Steel pins, 3 mm in diameter and up to 14.5 mm long, are blown down a soft hose at about 5 m/s. This piece ends the hose and drops each pin into a nest that slides away beneath it.

Datum: top face of the arm that holds the piece.

- The arm is 10 mm thick and has a 10 mm reamed, split bore that a screw pinches.
- The nest's top is 17 mm below the datum. Its hole opens to 4.7 mm. The gap to the nest must be 0.5 mm, without measuring at assembly.
- The hose is polyurethane, 6 mm outside and 4 mm inside. It comes straight down and should end 5 to 15 mm above the arm.
- The air behind the pin must escape.
- Hoses are changed by hand. 40 a year.

The gap has to come right by itself, so a 12 mm collar stands on the arm and the shank below it is 16.5 mm long. That leaves 0.5 mm to the nest. The shank is 9.97 mm, a slip fit until the arm is pinched.

The hose is stretched over a 5 mm stub, 15 mm long, down to the collar, 9.5 mm above the arm. A pin must not strike the stub's rim. Its mouth therefore opens to 4.6 mm, wider than the hose's 4 mm bore, and narrows by a 60° cone to 3.4 mm. The rim is only 0.2 mm thick, so it needs care in handling. It also leaves no room for a lead-in, and the hose's 4 mm bore won't start by hand on a square 5 mm end. Each hose end is therefore warmed with hot air, opened on a smooth mandrel and pushed on by hand at once, before it shrinks back; it then closes on the stub. The mandrel tapers from 3.5 to 5.5 mm and stays at 5.5 mm for a further 15 mm, the stub's length, because a taper alone would open only the hose's end and leave the thin rim to stretch the rest. One mandrel is supplied with each machine. From the 3.4 mm bore the pin falls into the nest's 4.7 mm opening.

A 1.5 mm cross hole, 3 mm above the lower end and below the arm, lets the air out.

It is turned from 303, which cuts cleanly and doesn't rust, and drilled from both ends.

CAD program (CadQuery, mm):

```python
"""Nipple. Its collar stands on the arm (BRIDGE in the names below) and sets the gap to the nest; the hose is pushed over its stub.

The origin is on the axis at the shank's lower end, 16.5 below the arm's top face; z points up.
"""

import math
import cadquery as cq

LEAD_IN = 0.5
PIN_WAY = 3.4  # bore that the pins slide through
STUB = (5, 15)  # the hose's end is warmed and opened to 5.5 over this length before it is pushed on
STUB_MOUTH = 4.6
STUB_CONE = 60
FEED_END = 397
POST_PLAY = 0.03
HEAD_Z = 323
NEST_Z = (14, 47.5)
BRIDGE_Z = (54.5, 64.5)
NIPPLE_D, NIPPLE_COLLAR, NIPPLE_Z, NIPPLE_VENT = 10, 12, (NEST_Z[1] + 0.5, FEED_END - HEAD_Z), 3


def stub_cone(bore):
    """How deep a mouth's cone runs into that bore."""
    return (STUB_MOUTH - bore) / 2 / math.tan(math.radians(STUB_CONE / 2))


NIPPLE_L, NIPPLE_SHANK = NIPPLE_Z[1] - NIPPLE_Z[0], BRIDGE_Z[1] - NIPPLE_Z[0]

bore, r, collar, stub, top = PIN_WAY / 2, (NIPPLE_D - POST_PLAY) / 2, NIPPLE_COLLAR / 2, STUB[0] / 2, NIPPLE_L + STUB[1]
nipple = (
    cq.Workplane("XZ")
    .polyline([(bore, 0), (r - LEAD_IN, 0), (r, LEAD_IN), (r, NIPPLE_SHANK), (collar, NIPPLE_SHANK), (collar, NIPPLE_L), (stub, NIPPLE_L), (stub, top),
               (STUB_MOUTH / 2, top), (bore, top - stub_cone(PIN_WAY))])
    .close()
    .revolve(360, (0, 0, 0), (0, 1, 0))
)

# lets the blow air out
vent = cq.Workplane("XZ", origin=(0, NIPPLE_D / 2, NIPPLE_VENT)).circle(1.5 / 2).extrude(NIPPLE_D / 2)

result = nipple.cut(vent)
```
